- Joins the tilting servo's holder to the claw on a small robot arm.
- Datum: centre of the holder's bolt circle on its flat upper face; x toward the claw, z up.
- Holder: four M3 screws on a 14 mm circle, coming up from below with nuts on top. The holder ends at x = 18.8.
- Claw: vertical mounting face at x = 24, centred at z = -14, 20 mm wide and reaching 10.5 mm above and below centre. Two M3 screws 7 mm above and below centre; their ends and nuts stand up to 2.5 mm out on the holder's side.
- Both faces should offer the range's full hole group: 8 mm centre hole, four M3 clearance holes on 14 mm.
- Worst load, with 300 g in the jaws: 0.45 N m of bending at the datum; no lasting bend allowed.
- 20,000 a year, for indoor use.

Bending at the holder's hole group decides the thickness, because the 8 mm hole and two screw holes leave only 10.6 mm of a 25 mm strap. In 2 mm sheet, 450 N mm / (10.6 x 2² / 6) mm³ is 64 MPa. In 1 mm sheet it would be 255 MPa, past the yield of 5052-H32.

The bracket is a stamped strap with one bend of 2 mm inside radius and ends rounded about the hole groups. The legs are 36.5 and 28.5 mm long overall.

The short leg's inner face lies at x = 22. Screw ends and nuts behind it reach back to 19.5, which leaves 0.7 mm to the holder. On the other face the claw's flange ends 1.5 mm below the start of the bend, so it seats on flat metal.

CAD program (CadQuery, mm):

```python
"""L bracket. The origin is under the long leg's hole group; the short leg hangs down at +x."""

import cadquery as cq

SHEET = 2
BEND_R = 2  # one thickness inside, the least for 5052-H32
BEND_OUT = BEND_R + SHEET
CENTRE_D = 8  # hole group of the 25T disc horn: centre hole and four M3 on a 14 circle
HOLE_D = 3.2
HOLE_CIRCLE = 7
CROSS = [(HOLE_CIRCLE, 0), (0, HOLE_CIRCLE), (-HOLE_CIRCLE, 0), (0, -HOLE_CIRCLE)]
STRAP_W = 25
L_LONG, L_SHORT = 24, 16  # hole group to the outside of the other leg


def group_holes(plane, origin=(0, 0, 0)):
    """The five holes of a horn's hole group, as cutters one sheet deep."""
    return (
        cq.Workplane(plane, origin=origin)
        .circle(CENTRE_D / 2)
        .pushPoints(CROSS)
        .circle(HOLE_D / 2)
        .extrude(SHEET)
    )


drop = SHEET - L_SHORT
short_origin = (L_LONG - SHEET, 0, drop)

strap = (
    cq.Workplane("XZ")
    .lineTo(L_LONG - SHEET - BEND_R, 0)
    .tangentArcPoint((L_LONG - SHEET, -BEND_R), relative=False)
    .lineTo(L_LONG - SHEET, drop)
    .lineTo(L_LONG, drop)
    .lineTo(L_LONG, SHEET - BEND_OUT)
    .tangentArcPoint((L_LONG - BEND_OUT, SHEET), relative=False)
    .lineTo(0, SHEET)
    .close()
    .extrude(STRAP_W / 2, both=True)
)
long_end = cq.Workplane("XY").circle(STRAP_W / 2).extrude(SHEET)
short_end = (
    cq.Workplane("YZ", origin=short_origin)
    .moveTo(-STRAP_W / 2, 0)
    .threePointArc((0, -STRAP_W / 2), (STRAP_W / 2, 0))
    .close()
    .extrude(SHEET)
)

result = (
    strap.union(long_end)
    .union(short_end)
    .cut(group_holes("XY"))
    .cut(group_holes("YZ", short_origin))
)
```
